Wanted: the sliding member of a sprung suction-cup stem, between the head that carries the cup and the stop at its tail. Datum: the foot of the fixed sleeve, stem fully out, z towards the cup.

1. Sleeve: 56 mm long. Hexagonal hole, 10 mm across flats, through a floor that reaches up to z = 8; bore 15.5 mm above it; dry polymer bush, 15 mm bore, from z = 36 to 56.
2. The clamp round the sleeve can squeeze the bush by about 0.1 mm; its press fit and warm mouldings close it further.
3. A ring 7 mm high sits on the sleeve. The head must land on it after a 20 mm stroke.
4. Head: M8 thread, 13 mm deep.
5. Tail stop: M6 thread 10 mm long, seated against the rod's end at z = 0.
6. The stem mustn't turn.
7. Side load 9.5 N, 93 mm beyond the head's underside.
8. 900 a year.

Stroke, ring and sleeve add up to the length between tail and head: 20 + 7 + 56 = 83 mm. The rod is turned from 6061-T6 to keep the moving mass low, and hard anodised to run dry in the bush, with its threads masked.

The running diameter is 14.7 mm. The 0.3 mm of nominal play is there to be used up by coating, press fit, heat and clamp.

The tail is milled to a hexagon 9.9 mm across flats, 30 mm long: 8 mm for the sleeve's floor, 20 mm of stroke and 2 mm spare. It stops the rod turning without a separate key.

An 11 mm long M8 stud, with a 2 mm relief, pulls the head against the rod's shoulder. The relief, 6.3 mm in diameter, is the weak section: 9.5 N x 93 mm / 24.5 mm³ = 36 MPa. The tail is tapped M6, 12 mm deep, so the stop can't bottom.

The part in CadQuery (millimetres):

```python
"""Rod."""

from math import cos, radians, tan
import cadquery as cq

M6 = (6, 1, 5)
M8 = (8, 1.25, 6.8)
SLEEVE_LENGTH = 56
BUSH_BORE = 15
SLEEVE_FLOOR = 8
GUIDE_HEX = 10
SEAT_HEIGHT = 7
STROKE = 20
ROD_D = BUSH_BORE - 0.3
ROD_LENGTH = SLEEVE_LENGTH + SEAT_HEIGHT + STROKE
TAIL_LENGTH, TAIL_HEX, TAIL_D = SLEEVE_FLOOR + STROKE + 2, GUIDE_HEX - 0.1, 11.2  # hard anodising takes up a quarter of the play
STUD_LENGTH, STUD_RELIEF, STUD_RELIEF_D = 11, 2, 6.3
TAIL_LEAD, ROD_LEAD, THREAD_LEAD = 0.8, 0.5, 0.9
TAIL_TAP, TAIL_DRILL = 12, 15


def turned(points):
    """A round piece, from the (radius, z) points of its half section."""
    return cq.Workplane("XZ").polyline(points).close().revolve(360, (0, 0), (0, 1))


def drill_point(d):
    """Height of the 140 degree cone that a drill leaves."""
    return d / 2 * tan(radians(20))


def blind_hole(d, depth, thread=None, tapped=0):
    """The room of a drilled hole from z = 0 down; with a thread, at its major diameter as far as it is tapped."""
    mouth = [(thread[0] / 2, 0), (thread[0] / 2, -tapped), (d / 2, -tapped)] if thread else [(d / 2, 0)]
    return turned([(0, 0), *mouth, (d / 2, -depth), (0, -depth - drill_point(d))])


r, top = ROD_D / 2, ROD_LENGTH + STUD_LENGTH
rod = turned([(0, 0), (TAIL_D / 2 - TAIL_LEAD, 0), (TAIL_D / 2, TAIL_LEAD), (TAIL_D / 2, TAIL_LENGTH), (r - ROD_LEAD, TAIL_LENGTH), (r, TAIL_LENGTH + ROD_LEAD),
              (r, ROD_LENGTH), (STUD_RELIEF_D / 2, ROD_LENGTH), (STUD_RELIEF_D / 2, ROD_LENGTH + STUD_RELIEF), (M8[0] / 2, ROD_LENGTH + STUD_RELIEF),
              (M8[0] / 2, top - THREAD_LEAD), (M8[0] / 2 - THREAD_LEAD, top), (0, top)])
hex_flats = cq.Workplane("XY").circle(r + 1).polygon(6, TAIL_HEX / cos(radians(30))).extrude(TAIL_LENGTH)
tail_hole = blind_hole(M6[2], TAIL_DRILL, M6, TAIL_TAP).rotate((0, 0, 0), (1, 0, 0), 180)

result = rod.cut(hex_flats).cut(tail_hole)
```
